The robot's supply plugs meet at this panel, which closes a box on its base and carries two circuit boards inside. Positions are (across, up) from its centre, in mm, as seen from inside.

- Box: face 248×156, window 204×112, M5 at 0/±95, ±63, with a gasket.
- Power socket: body 35×65 at (−76,0), M4 at ±16, ±41.5. It brings in 400 V, and its shell earths the panel.
- Two round sockets: Ø24 at (−32,±33), M3 at ±13, ±13. Air fitting M14 at (−32,0).
- Seven push buttons, behind openings of Ø16: across 35/57/79, up 13/35; and (12,24). Their outer guard clamps a rubber membrane over the openings: M3 at (46±46.5, 24±14) and (46, 24±22.5).
- Board standoffs, Ø4.2 clinch type: (46±39, 24±24) and (46±48, ±48).
- Battery, M3 from outside: (46±36, −26).

Coolant reaches the outside; plugs are pulled by hand. 1,500 a year.

This is a flat part with many openings, and no tool pays better at 1,500 a year than a laser. It cuts the outline, the socket openings and the button holes in one go; the small holes are then drilled and tapped.

I choose S235, 4 mm thick. That gives the M4 threads nearly six turns and the M3 threads eight, so the sockets need no nuts behind a crowded panel. It also keeps the sheet flat between gasket screws up to 126 mm apart. The standoffs clinch in flush from outside, so no screw heads stand under the guard. They also settle the grade: steel clinch standoffs take sheet of up to about 150 HB. S235 stays at about 150 or less, while S355 runs from 140 to 190 and can be too hard for them.

The outline is 234 × 142 mm with 10 mm corners. It overlaps the window by 15 mm all round, and the screws run through that strip, 4 mm clear of the opening. The air hole is Ø14.2, free for the M14 fitting. Black paint protects the steel from coolant. The threads are masked and stay bare, as the power socket's M4 screws carry the panel's earth.

CAD program (build123d, mm):

```python
"""Connector panel, of S235 sheet: S355 can be too hard for the clinch standoffs."""

from collections import namedtuple
from math import acos, radians, sin, tan
from build123d import *

X, Y, Z = Vector(1, 0, 0), Vector(0, 1, 0), Vector(0, 0, 1)


def across(way):
    """The two axes that lie in a face which looks along way."""
    return (Y, Z) if abs(way.X) > 0.9 else (X, Z) if abs(way.Y) > 0.9 else (X, Y)


def spots(centre, way, offsets):
    u, v = across(way)
    return [Vector(centre) + u * a + v * b for a, b in offsets]


def grid(us, vs):
    return [(u, v) for u in us for v in vs]


Facing = namedtuple("Facing", "name at way size over", defaults=(5,))
Groove = namedtuple("Groove", "name at way inside width depth")
Holes = namedtuple("Holes", "name at way d depth kind point fine", defaults=("drilled", 140, 0))  # fine: a pitch other than the coarse one
JIG_POINT = 118
PITCH = {3: 0.5, 4: 0.7, 5: 0.8, 6: 1.0, 8: 1.25, 10: 1.5, 12: 1.75, 16: 2.0}
TAP_DRILL = {3: 2.5, 4: 3.3, 5: 4.2, 6: 5.0, 8: 6.8, 10: 8.5, 12: 10.2, 16: 14.0}
CLEAR = {3: 3.4, 4: 4.5, 5: 5.5, 6: 6.6, 8: 9, 10: 11, 16: 18.5}
PANEL, PANEL_T, PANEL_SCREWS = (234, 142, 10), 4, grid((-95, 0, 95), (-63, 63))
Socket = namedtuple("Socket", "name at flange body screw screws")
POWER_SOCKET = Socket("Power socket", [(-76, 0)], (43, 93, 4), (35, 65, 3), 4, grid((-16, 16), (-41.5, 41.5)))  # bulkhead housing of size 10 B
ROUND_SOCKET = Socket("Round socket", [(-32, -33), (-32, 33)], (35, 35, 3), 24, 3, grid((-13, 13), (-13, 13)))
AIR_PORT = (-32, 0)
BUTTONS = (46, 24)
GUARD_SCREWS = grid((-46.5, 46.5), (-14, 14)) + grid((0,), (-22.5, 22.5))
RELEASE_BUTTONS = [(u, v) for v in (11, -11) for u in (33, 11, -11)]
ENABLE_BUTTON = (-34, 0)
BUTTON_HOLE = 16
Board = namedtuple("Board", "name at size holes rise")
BRAKE_BOARD = Board("Brake board", BUTTONS, (88, 56), grid((-39, 39), (-24, 24)), 8)
MEASURING_BOARD = Board("Measurement board", (46, 0), (106, 106), grid((-48, 48), (-48, 48)), 40)
BATTERY = (46, -26)
BATTERY_SCREWS = grid((-36, 36), (0,))


def facing(at, way):
    u = across(way)[0]
    return Plane(origin=at, x_dir=u - way * u.dot(way), z_dir=way)


def rounded(corners):
    """A closed outline in XY through corners (x, y) or (x, y, radius)."""
    points, arcs = [Vector(*c[:2]) for c in corners], []
    for k, (corner, p) in enumerate(zip(corners, points)):
        if len(corner) < 3:
            arcs.append([p])
            continue
        a, b = (points[k - 1] - p).normalized(), (points[(k + 1) % len(points)] - p).normalized()
        half, r = acos(a.dot(b)) / 2, corner[2]
        arcs.append([p + a * (r / tan(half)), p + (a + b).normalized() * (r / sin(half) - r), p + b * (r / tan(half))])
    edges = []
    for arc, following in zip(arcs, arcs[1:] + arcs[:1]):
        if len(arc) == 3:
            edges.append(Edge.make_three_point_arc(*arc))
        edges.append(Edge.make_line(arc[-1], following[0]))
    return Wire(edges)


def oblong(w, h, r, u=0, v=0):
    return [(u + a * w / 2, v + b * h / 2, r) for a, b in ((-1, -1), (1, -1), (1, 1), (-1, 1))]


def figure(size, grow=0):
    """An outline from a diameter, from an ellipse's (width, height), from (width, height, corner radius) or from a list of corners."""
    if isinstance(size, list):
        return rounded(size).offset_2d(grow) if grow else rounded(size)
    if isinstance(size, tuple) and len(size) == 2:
        return Wire([Edge.make_ellipse(size[0] / 2 + grow, size[1] / 2 + grow)])
    if isinstance(size, tuple):
        return rounded(oblong(size[0] + 2 * grow, size[1] + 2 * grow, size[2] + grow))
    return Wire.make_circle(size / 2 + grow)


def sheet_of(at, way):
    """The sketch plane at a point, with the axes of across()."""
    u, v = across(way)
    return Plane(origin=at, x_dir=u, z_dir=u.cross(v))


def prism(size, at, way, length):
    return Solid.extrude(sheet_of(at, way) * Face(figure(size)), way * length)


def spun(profile, at=(0, 0, 0), way=Z):
    """A revolve of corners (radius, height) about the line through at."""
    plane = facing(at, way)
    return Solid.revolve(plane * (Plane.XZ * Face(rounded(profile))), 360, Axis(at, way))


def drill_depth(holes):
    """How deep the drill's full diameter goes."""
    return holes.depth + {"tapped": 2.5 * (holes.fine or PITCH.get(holes.d, 0)), "reamed": 0 if holes.point == JIG_POINT else 1, "drilled": 0}[holes.kind]


def drill_size(holes):
    return {"tapped": holes.d - holes.fine if holes.fine else TAP_DRILL.get(holes.d), "reamed": round(holes.d, 1) - (0.2 if holes.d <= 13 else 0.5), "drilled": holes.d}[holes.kind]


def cutters(cut):
    """The solids that a machined feature takes away."""
    if isinstance(cut, Holes):
        r, deep = drill_size(cut) / 2, drill_depth(cut)
        profile = list(dict.fromkeys([(0, 1), (cut.d / 2, 1), (cut.d / 2, -cut.depth), (r, -cut.depth), (r, -deep), (0, -deep - r / tan(radians(cut.point / 2)))]))
        return [spun(profile, p, cut.way) for p in cut.at]
    if isinstance(cut, Facing):
        return [prism(cut.size, p, cut.way, cut.over) for p in cut.at]
    if isinstance(cut, Groove):
        r = cut.inside / 2
        return [spun([(r, 1), (r + cut.width, 1), (r + cut.width, -cut.depth), (r, -cut.depth)], p, cut.way) for p in cut.at]
    if cut.fit:
        r, (wide, deep) = cut.size / 2, cut.lead
        return [spun([(0, cut.over), (r + wide, cut.over), (r + wide, 0), (r, -deep), (r, -cut.depth), (0, -cut.depth)], p, cut.way) for p in cut.at]
    return [prism(cut.size, Vector(p) - cut.way * cut.depth, cut.way, cut.depth + cut.over).rotate(Axis(p, cut.way), cut.turn) for p in cut.at]


def make_plate(size, t, *openings):
    """A flat piece; each opening is (size, places)."""
    with BuildPart() as plate:
        extrude(Face(figure(size)), t, dir=Z)
        for opening, places in openings:
            add([prism(opening, (*p, 0), Z, t) for p in places], mode=Mode.SUBTRACT)
    return plate.part


def shifted(offsets, *places):
    return [(u + a, v + b) for a, b in places for u, v in offsets]


PANEL_OPENINGS = [(POWER_SOCKET.body, POWER_SOCKET.at), (ROUND_SOCKET.body, ROUND_SOCKET.at), (14.2, [AIR_PORT]),
                  (BUTTON_HOLE, shifted([*RELEASE_BUTTONS, ENABLE_BUTTON], BUTTONS))]
PANEL_CUTS = [
    *[Holes("socket screws", spots((0, 0, PANEL_T), Z, shifted(s.screws, *s.at)), Z, s.screw, PANEL_T + 2, "tapped") for s in (POWER_SOCKET, ROUND_SOCKET)],
    Holes("guard screws", spots((*BUTTONS, PANEL_T), Z, GUARD_SCREWS), Z, 3, PANEL_T + 2, "tapped"),
    Holes("battery screws", spots((*BATTERY, PANEL_T), Z, BATTERY_SCREWS), Z, CLEAR[3], PANEL_T + 1),
    Holes("standoffs", spots((0, 0, PANEL_T), Z, [p for b in (BRAKE_BOARD, MEASURING_BOARD) for p in shifted(b.holes, b.at)]), Z, 4.2, PANEL_T + 1),
    Holes("rim holes", spots((0, 0, PANEL_T), Z, PANEL_SCREWS), Z, CLEAR[5], PANEL_T + 1),
]
blank = make_plate(PANEL, PANEL_T, *PANEL_OPENINGS)
cuts = PANEL_CUTS

with BuildPart() as piece:
    add(blank)
    if cuts:
        add([solid for cut in cuts for solid in cutters(cut)], mode=Mode.SUBTRACT)

result = piece.part
```
